- Closes the underside of a robot's cast pedestal against dust and keeps cables off the floor. 400 are needed a year.
- Datum: the pedestal's vertical axis and its flat underside, which lies 6 mm above the floor.
- The opening to be covered is round, about 290 mm across.
- Four M5 threads are ready in the underside, on a 326 mm circle, on the diagonals.
- The pedestal's feet begin 180 mm out on the diagonals. On the sides the underside ends 160 mm from the axis.
- Nothing may touch the floor, screw heads included.
- It carries no load but its own weight, and comes off only when the pedestal is on a stand.

Height decides this part. Of the 6 mm under the pedestal, a button-head M5 takes 2.75. A flat sheet of 2 mm leaves 1.25 mm above the floor, so there is no room for a flange, and none is needed.

I cut it by laser from DC01 and powder-coat it. The outline is an octagon, 304 mm across the sides and 348 across the diagonals. On the sides it overlaps the 290 mm opening by about 7 mm and stays inside the casting's edge. On the diagonals it runs out past the screws and stops 6 mm short of the feet. The corners are rounded to 10 mm. Four plain 5.5 mm holes take the screws.

CAD program (build123d, mm):

```python
"""Floor cover. z = 0 lies on the pedestal's underside, and z points down to the floor."""

import math
from collections import namedtuple
from build123d import *

UP = (0, 0, 1)
FRONT = (1, 0, 0)
FAR = (0, 1, 0)


def polar(radius, angle):
    return radius * math.cos(math.radians(angle)), radius * math.sin(math.radians(angle))


def circle_of(count, diameter, start=0):
    return [polar(diameter / 2, start + k * 360 / count) for k in range(count)]


PITCH = {3: 0.5, 4: 0.7, 5: 0.8, 6: 1, 8: 1.25, 10: 1.5, 12: 1.75, 14: 2}
CLEAR = {3: 3.4, 4: 4.5, 5: 5.5, 6: 6.6, 8: 9, 10: 11, 14: 15.5}
TAP_DRILL = {3: 2.5, 4: 3.3, 5: 4.2, 6: 5, 8: 6.8, 10: 8.5, 12: 10.2, 14: 12}
DRILL_POINT = 140
FLOOR_COVER_SCREWS = circle_of(4, 326, 45)


def on(origin, out, x_dir=None):
    """A plane at origin whose z points along out."""
    return Plane(origin, x_dir=x_dir or (FAR if abs(Vector(out).X) > 0.99 else (Vector(FRONT) - Vector(out) * Vector(out).X).normalized()), z_dir=out)


def stretches(points, closed=True):
    """Lines and arcs (start, middle or None, end) through points; a third number rounds that corner, or chamfers it if negative."""
    knots = []
    for k, point in enumerate(points):
        here, size = Vector(*point[:2]), point[2] if len(point) > 2 else 0
        if not size or not closed and k in (0, len(points) - 1):
            knots.append((here, None, here))
            continue
        back, ahead = ((Vector(*points[(k + step) % len(points)][:2]) - here).normalized() for step in (-1, 1))
        half = math.radians(back.get_angle(ahead)) / 2
        leg = size / math.tan(half) if size > 0 else -size
        crown = here + (back + ahead).normalized() * (size / math.sin(half) - size) if size > 0 else None
        knots.append((here + back * leg, crown, here + ahead * leg))
    found = [part for k, knot in enumerate(knots) for part in (knot, (knot[2], None, knots[(k + 1) % len(knots)][0]))]
    return [part for part in (found if closed else found[:-1]) if (part[0] - part[2]).length > 1e-6]


def outline(points, plane=Plane.XY):
    return plane * Face(Wire([Edge.make_three_point_arc(a, m, b) if m else Edge.make_line(a, b) for a, m, b in stretches(points)]))


def oblong(x0, x1, y0, y1, radius=0):
    return [(x0, y0, radius), (x1, y0, radius), (x1, y1, radius), (x0, y1, radius)]


def raise_from(points, plane, height, draft=0, mode=Mode.ADD):
    """Extrudes an outline along the plane's z, or against it if height is negative."""
    return extrude(outline(points, plane), abs(height), dir=plane.z_dir * math.copysign(1, height), taper=draft, mode=mode)


Cut = namedtuple("Cut", "kind at out size depth rise through extra", defaults=(0, False, 0))


def drilled(at, out, d, depth, through=True):
    return Cut("drill", at, out, d, depth, 0, through)


def core_drill(cut):
    """Diameter and depth of the drilling under a tap or a reamer."""
    if cut.kind == "tap":
        return TAP_DRILL[cut.size] if cut.extra == PITCH.get(cut.size) else cut.size - cut.extra, cut.depth + 2 * cut.extra
    return round(cut.size - 0.2, 1), cut.depth + 1


def cutter(cut):
    """The metal that a feature takes away."""
    place = on(cut.at, cut.out)
    if isinstance(cut.size, tuple):
        return Solid.extrude(outline(oblong(-cut.size[0] / 2, cut.size[0] / 2, -cut.size[1] / 2, cut.size[1] / 2, cut.extra), place), place.z_dir * cut.rise)
    r, cone = cut.size / 2, 1 / math.tan(math.radians(DRILL_POINT / 2))
    if cut.kind == "face":
        side = [(r, cut.rise), (r, 0), (0, 0)]
    elif cut.kind == "pocket":
        side = [(r, cut.rise), (r, -cut.depth, cut.extra), (0, -cut.depth)]
    elif cut.kind == "seat":
        side = [(r + cut.extra, 0)] * (cut.extra > 0) + [(r, -cut.extra), (r, -cut.depth), (0, -cut.depth)]
    elif cut.through:
        side = [(r, 0), (r, -cut.depth), (0, -cut.depth)]
    elif cut.kind == "drill":
        side = [(r, 0), (r, -cut.depth), (0, -cut.depth - r * cone)]
    else:
        d, deep = core_drill(cut)
        side = [(r, 0), (r, -cut.depth), (d / 2, -cut.depth), (d / 2, -deep), (0, -deep - d / 2 * cone)]
    return Solid.revolve(place * outline([(0, side[0][1]), *side], Plane.XZ), 360, Axis(place.origin, place.z_dir))


def machine(cuts):
    """Takes the features off the part in hand: faces first, then pockets and seats, then holes."""
    for kinds in (("face",), ("pocket",), ("seat",), ("drill", "ream", "tap")):
        if tools := [cutter(cut) for cut in cuts if cut.kind in kinds]:
            add(tools, mode=Mode.SUBTRACT)


def lug_point(quarter, out, across):
    return tuple(Vector(out, across).rotate(Axis.Z, 45 + 90 * quarter))[:2]


def holes_through(points, top, thread, depth):
    return [drilled((*p, top), UP, CLEAR[thread], depth) for p in points]


FLOOR_COVER = [(*lug_point(k, 174, way * 41), 10) for k in range(4) for way in (-1, 1)]  # covers the pedestal's round opening
FLOOR_COVER_T = 2
FLOOR_COVER_CUTS = holes_through(FLOOR_COVER_SCREWS, FLOOR_COVER_T, 5, FLOOR_COVER_T)
points = FLOOR_COVER
thickness = FLOOR_COVER_T
cuts = FLOOR_COVER_CUTS

with BuildPart() as piece:
    raise_from(points, Plane.XY, thickness)
    machine(cuts)

result = piece.part
```
